Rain gets through the 1 mm seam between a robot's deck and its lid. Catch it below the seam and lead it out over the tub's rim on both sides.

Take the robot's middle plane, the deck's underside and the seam's middle as datums. Each rim has its crest 186.6 mm out and 14.3 mm down; from there its outer face falls at 53° to the level. An M4 thread in that face lies 191.1 mm out, 20.3 mm down and 16.5 mm to the deck side of the seam. Deck and lid slope down parallel to the rim's face, 2 mm off it. Foam tapes, 6 mm wide and squeezed from 3 mm to 2 mm, hang under them, centred 26 mm from the seam on the deck side and 9 mm on the lid side. Over each screw the deck has a hollow rib, open at its foot; inside it is about 15 mm wide and stands 10 mm off the rim's face. Sealant may be used at the rim.

The only loads are water and the press of the squeezed tapes. Make 400 a year, two for each robot.

Water must cross the whole tub and leave outside its seal, so I make a channel that rests on both rims. It is 1.2 mm 5052, laser cut, bent and powder coated; the load asks for no more. Soft foam squeezed by a third presses with about 0.05 N/mm², which makes some 43 N on the edges of both walls. Under that the channel sags about 0.6 mm between the rims, less than the tapes' 1 mm of squeeze, so they stay closed.

The floor is 29 mm wide, which spans the distance between the two tapes. Both long edges turn up, and their tops stand 2 mm under the deck, where the tapes close on them. Their ends are cut back at the deck's slope, so the walls stay close under it almost down to the rim.

Each end of the floor bends down 53° and lies on the rim's outer face as a 15 mm flap. Its 5.2 mm hole takes the M4 screw with some play. The floor's underside lies 0.8 mm higher than the crest, and sealant beds the bend on the rim. Each wall ends 2.7 mm short of the crest, so the sealant must also fill the open corner at its foot, or water runs into the tub there. The floor has no fall and sags those 0.6 mm in its middle, so a film of water stays behind after rain; the coating has to stand that.

The model, in CadQuery:

```python
"""Gutter. Lies under the seam of a lid, and leads the rain over the rim and out under the deck's ribs. Its walls follow the deck's inside down almost to the rim's crest.
The origin is the middle of the floor's underside, 13.5 below the deck's underside and 8.5 to the deck side of the seam's middle; +y points to the lid"""

from math import cos, radians, sin, tan
import cadquery as cq

TUB_W = 370
TUB_T = 2.5
TUB_TOP = 340
TUB_IN = TUB_W / 2 - TUB_T
LEDGE_W, LEDGE_KNEE, LEDGE_SCREW = 15.5, 12, 11.5  # the rim that carries the deck
DECK_TOP = 385
DECK_EDGE = 335
DECK_T = 3.5
DECK_SLOPE = 37
TAPE_T = 2
DECK_RIB_Y = 198
GUTTER_Y, GUTTER_Z, GUTTER_W, GUTTER_T, GUTTER_R = 206, 368, 29, 1.2, 1.5
FOAM_GAP = 2


def on_ledge(up, out=0.0):
    """A point of the rim's section, so far up its slope and so far above it."""
    slope = radians(DECK_SLOPE)
    return LEDGE_W - up * sin(slope) + out * cos(slope), LEDGE_KNEE + up * cos(slope) + out * sin(slope)


def deck_slope(z, inset):
    """How far the deck's slope stands out from the tub's mouth at z above the deck's edge, inset under its skin."""
    x, y = on_ledge(0, TAPE_T + DECK_T - inset)
    return x - (z + DECK_EDGE - TUB_TOP - y) * tan(radians(DECK_SLOPE))


def on_slope(z, out=0.0):
    """The point at height z that lies so far above the slope of the left rim, as x and z from the middle of a gutter's underside."""
    return TUB_IN + deck_slope(z - DECK_EDGE, DECK_T + TAPE_T - out), z - GUTTER_Z


half, side, knee = on_slope(GUTTER_Z)[0] - GUTTER_R * tan(radians(90 - DECK_SLOPE) / 2), GUTTER_W / 2, GUTTER_Z + GUTTER_T + GUTTER_R
root, rise = on_slope(knee)[0], DECK_TOP - DECK_T - FOAM_GAP - knee
back = rise * tan(radians(DECK_SLOPE))
outer = GUTTER_R + GUTTER_T


def on_lug(radius, length):
    """A point of the end lug's section, at this radius of its bend and so far down from the bend."""
    angle = radians(90 - DECK_SLOPE)
    return half + radius * sin(angle) + length * cos(angle), -GUTTER_R + radius * cos(angle) - length * sin(angle)


# half of the floor, with the lug that is bent down onto the rim
floor = (
    cq.Workplane("XZ")
    .moveTo(0, 0)
    .lineTo(half, 0)
    .tangentArcPoint(on_lug(GUTTER_R, 0), relative=False)
    .lineTo(*on_lug(GUTTER_R, 15))
    .lineTo(*on_lug(outer, 15))
    .lineTo(*on_lug(outer, 0))
    .tangentArcPoint((half, GUTTER_T), relative=False)
    .lineTo(0, GUTTER_T)
    .close()
    .extrude(side, both=True)
    .faces(">X").edges("#Y").fillet(0.5)
)

# screw hole, square to the lug
x, z = on_ledge(LEDGE_SCREW, GUTTER_T)
seat = cq.Plane(
    origin=(TUB_IN + x, DECK_RIB_Y - GUTTER_Y, TUB_TOP + z - GUTTER_Z),
    xDir=(0, 1, 0),
    normal=(cos(radians(DECK_SLOPE)), 0, sin(radians(DECK_SLOPE))),
)
floor = floor.cut(cq.Workplane(seat).circle(5.2 / 2).extrude(2 * GUTTER_T, both=True))
floor = floor.mirror("YZ", union=True)

# side wall: the bend, and the upright that follows the deck's slope
mid = sin(radians(45))
bend = (
    cq.Workplane("YZ")
    .moveTo(side, 0)
    .threePointArc((side + outer * mid, outer - outer * mid), (side + outer, outer))
    .lineTo(side + GUTTER_R, outer)
    .threePointArc((side + GUTTER_R * mid, outer - GUTTER_R * mid), (side, GUTTER_T))
    .close()
    .extrude(root, both=True)
)
upright = (
    cq.Workplane("XZ", origin=(0, side + outer, outer))
    .polyline([(-root, 0), (root, 0), (root - back, rise), (back - root, rise)])
    .close()
    .extrude(GUTTER_T)
    .faces(">Z").edges("|Y").fillet(1)
)
wall = bend.union(upright)

result = floor.union(wall).union(wall.mirror("XZ"))
```
